A sliding anchor for the pull cords of a child's prosthetic hand. The family turns a screw to take up slack.

It slides in a channel 5.0 mm square and 13 mm deep, open toward the hand and closed by a 1.5 mm wall at the elbow end. A 2.2 x 16 mm tapping screw passes through that wall, with its head outside, and must draw the anchor back. In use the anchor stands 5 to 8 mm ahead of the wall. One or two braided cords of 0.8 mm are tied to its front end, which must stay outside the channel at every setting. They pull toward the hand with up to 80 N together, with the anchor at 5 mm.

Sweat, rain and sand get in. Three work in each hand and one goes along as a spare, so we need 400 a year.

The screw turns and the anchor must not, so it is square: 4.5 mm in the 5.0 mm channel. At 17.5 mm long it still stands 4.5 mm out of the channel when drawn right back, which leaves room for the knot.

It is powder printed in PA12, standing upright so that the lengthwise hole comes out round. That hole is 1.7 mm, and the tapping screw forms its own thread in it. At 5 mm from the wall, 9.5 mm of screw is engaged. The hole runs into the cord's cross-hole, so loose powder can be blown through.

The cross-hole is 1.8 mm, centred 14.8 mm from the rear, with its mouths opened by 0.3 mm for the cord. At 80 N the cord tries to shear out the nose along two planes of about 1.7 x 4 mm, which gives 6 MPa. The nose is rounded to 1.8 mm and the long edges are eased, since the cord's hitch lies round them.

CAD program (build123d, mm):

```python
"""Tensioner pin."""

from build123d import *

ADJUSTER_PILOT = 1.7
LEAD_IN = 0.3
CORD_HOLE = 1.8
SLIDER_W = 4.5
SLIDER_L = 17.5
SLIDER_EYE = 14.8
BASE = (Align.CENTER, Align.CENTER, Align.MIN)
HANGING = (Align.CENTER, Align.CENTER, Align.MAX)

with BuildPart() as pin:
    Box(SLIDER_W, SLIDER_W, SLIDER_L, align=BASE)
    fillet(pin.edges().group_by(Axis.Z)[-1].filter_by(Axis.X), 1.8)
    fillet(pin.faces().filter_by(Axis.X).edges(), 0.7)
    Cylinder(ADJUSTER_PILOT / 2, SLIDER_EYE, align=BASE, mode=Mode.SUBTRACT)
    with Locations(Pos(0, 0, SLIDER_EYE) * Rot(0, 90, 0)):
        Hole(CORD_HOLE / 2)
    with Locations([Pos(side * SLIDER_W / 2, 0, SLIDER_EYE) * Rot(0, side * 90, 0) for side in (-1, 1)]):
        Cone(CORD_HOLE / 2, CORD_HOLE / 2 + LEAD_IN, LEAD_IN, align=HANGING, mode=Mode.SUBTRACT)

result = pin.part
```
